The lifting eye of a plate clamp pulls up on this pin with 19.6 kN, and two links pull it down and up to 11 kN sideways. From the pin's middle, the eye fills 10 mm to each side and the links lie from 11.25 to 17.25 mm, all with 18.2 mm holes; beyond them the body's walls have upright greased tracks, 14.4 mm wide, from 18 to 25 mm, in which the pin travels 35 mm. It is put in endways through an 18.25 mm hole in one wall, at the foot of the track, and nothing may close the tracks from outside. The hole's centre is 12 mm below the pin's at the bottom of its travel, and the pin gets down to it only while the pin that the clamp's cam turns on is out. The clamp sells 4,000 a year.

Round ends in the tracks would touch along a line, and 11 kN would soon dent them. So each end has two flats, 14 mm apart and 7.5 mm long. They bear on 11.2 × 6.5 mm at each end: 11 kN over both is 76 MPa, which greased steel can slide under.

The rest is a plain 17.94 mm cylinder, which passes the entry hole. It is 49 mm long in the 50 mm between the track floors, so the floors themselves keep it in place and no clip is needed.

Bending is mild. Half the load, 9.8 kN, on the 9.25 mm between the middles of half the eye and a link, with the sideways pull added, gives about 175 MPa.

I turn it from 42CrMo4 bar, mill the flats, then quench and temper it. Chamfers of 0.6 mm help it through the eye and links.

The part in FreeCAD (millimetres):

```python
"""Eye pin."""

import FreeCAD as App
import Part
from FreeCAD import Vector

GAP = 36
PIN_D = 18
PIN_PLAY = 0.06
PIN_LEAD = 0.6
TRACK_DEPTH = 7
EYE_PIN_L, FLATS, FLAT_L = GAP + 2 * TRACK_DEPTH - 1, 14, 7.5  # the flats on the pin's ends slide in the tracks

pin = Part.makeCylinder((PIN_D - PIN_PLAY) / 2, EYE_PIN_L, Vector(0, 0, -EYE_PIN_L / 2))
pin = pin.makeChamfer(PIN_LEAD, [e for e in pin.Edges if isinstance(e.Curve, Part.Circle)])

flats = [
    Part.makeBox(PIN_D, 2 * PIN_D, 2 * FLAT_L, Vector(x, -PIN_D, z - FLAT_L))
    for x in (-FLATS / 2 - PIN_D, FLATS / 2)
    for z in (-EYE_PIN_L / 2, EYE_PIN_L / 2)
]

result = pin.cut(flats)
Part.show(result)
```
